- **What it does:** takes 630 A from one breaker terminal to the customer's cable lugs. Three lie side by side at 45 mm pitch.
- **Datum:** the terminal's centre; distances run toward the cables.
- **Terminal:** M10, in a recess 31.5 mm wide that ends 14 mm behind the datum.
- **Support:** an insulating carrier at 38.5 mm, with an M8 bolt. Its face is level with the terminal.
- **Lugs:** two on M10 bolts at 72.5 and 102.5 mm, back to back on the front.
- **Nut plate:** behind the lug position, located by two 4 mm pins at 87.5 mm, 7 mm either side of the centre line.
- **Limits:** at most 2.5 A/mm² in the full section.
- **Fault:** a 50 kA peak pushes neighbours sideways with 11 kN per metre.
- **Conditions:** closed box without vents; lugs are fitted on site.
- **Supply:** 3,000 a year.

Terminal and carrier are level, so nothing has to be bent. The palm is a straight piece of 30 x 10 mm ETP copper bar, sawn to 130 mm, drilled and tinned for the lug joints.

- **Section:** 300 mm² gives 630 / 300 = 2.1 A/mm². At the 11 mm holes it is 630 / 190 = 3.3, over a short length with bolted copper next to it.
- **30 mm width:** it fits the 31.5 mm recess and leaves 15 mm between neighbouring palms.
- **Ends:** the bar starts 12.5 mm behind the terminal's centre, 1.5 mm short of the recess's end. It runs 15 mm past the last lug bolt.
- **Fault:** 79 mm overhang the carrier bolt. The bar stands on its strong side against the sideways push: 11,100 × 0.079² / 2 = 35 N m, and 35,000 / 1,460 = 24 MPa at the 9 mm carrier hole.
- **Pin holes:** two of 4 mm hold the nut plate in place, so the fitter needs no spanner behind the bar.

CAD program (CadQuery, mm):

```python
"""Outgoing palm.

x = 0 is the end 12.5 behind the terminal's centre, and z = 0 the face that lies on the terminal.
BREAKER_X, CARRIER_X, BAR_X1 and LUG_X count from the left edge of the box.
"""

import cadquery as cq

BREAKER_X = 416  # the breaker's centre line
BAR_W = 30
BAR_T = 10
TERMINAL = 113.5
CARRIER_X = (154, 568)
BAR_X1 = 647
LUG_X, LUG_HOLES = BAR_X1 - 30, (-15, 15)  # bar end 30, DIN 43673: two holes of 11
NUT_PINS = (-7, 7)
PIN_D = 4
CLEAR = {4: 4.5, 5: 5.5, 6: 6.6, 8: 9, 10: 11}

LOAD_HOLES = [(CARRIER_X[1], 0, CLEAR[8])] + [(LUG_X + u, 0, CLEAR[10]) for u in LUG_HOLES] + [(LUG_X, v, PIN_D) for v in NUT_PINS]
PALM = (BREAKER_X + TERMINAL - 12.5, BAR_X1, [(BREAKER_X + TERMINAL, 0, CLEAR[10])] + LOAD_HOLES)


def flat_bar(start, end, drilled):
    bar = cq.Workplane("XY").box(end - start, BAR_W, BAR_T, centered=(False, True, False))
    for x, v, d in drilled:
        bar = bar.faces(">Z").workplane(origin=(0, 0, 0)).moveTo(x - start, v).hole(d)
    return bar


result = flat_bar(*PALM)
```
